Two pump units sit inside the hollow rear of a grinding machine's bed and are pulled out backwards for service. Their opening needs a cover.

The opening is 620 mm wide and 450 mm high in a flat iron face. Beside it, 20 mm outside each upright edge, are three M6 threads, at 20, 220 and 420 mm above the opening's lower edge. The face is free for 50 mm at each side, 60 mm above and 30 mm below. The units' two 0.37 kW motors warm the air inside, which must be able to escape. No coolant reaches this side. One person should be able to take the cover off alone. 120 a year.

Nothing presses on this cover, so a flat 2 mm steel sheet will do. It is laser cut and painted and weighs about 690 x 490 x 2 mm x 7.85 g/cm³ = 5 kg, easy for one person.

It overlaps the opening by 35 mm at the sides, where the six 6.6 mm screw holes lie, by 25 mm below and by 15 mm above. The corners are rounded to 8 mm.

Warm air gathers at the top, so the vents are in the upper half: two columns of seven slots, each 6 mm high and 206 mm long. Together they open about 170 cm². The narrow slots keep fingers out, and the laser cuts them in the same run as the outline. Whether they keep the oil cool enough is to be tested on the first machine.

The model, in OpenSCAD:

```openscad
// Hatch. y points up and z out of the bed. The origin is on the iron face,
// midway between the opening's upright edges and 220 mm above its lower edge.

$fn = 96;

CLEAR_M6 = 6.6;
SHEET = 2;
HATCH = [690, 490];
HATCH_R = 8;
HATCH_SCREWS = [for (x = [-1, 1] * (HATCH[0] - 30) / 2, y = [-200, 0, 200]) [x, y]];

SLOT_WIDE = 6;
SLOT_LENGTH = 200;  // between the end centres

module outline(size, r) {
    offset(r = r)
        square([size[0] - 2 * r, size[1] - 2 * r], center = true);
}

module slot(wide, length) {
    hull()
        for (x = [-length / 2, length / 2])
            translate([x, 0])
                circle(d = wide);
}

linear_extrude(height = SHEET)
    difference() {
        outline(HATCH, HATCH_R);

        for (point = HATCH_SCREWS)
            translate(point)
                circle(d = CLEAR_M6);

        for (x = [-140, 140], y = [90 : 20 : 210])
            translate([x, y])
                slot(SLOT_WIDE, SLOT_LENGTH);
    }
```
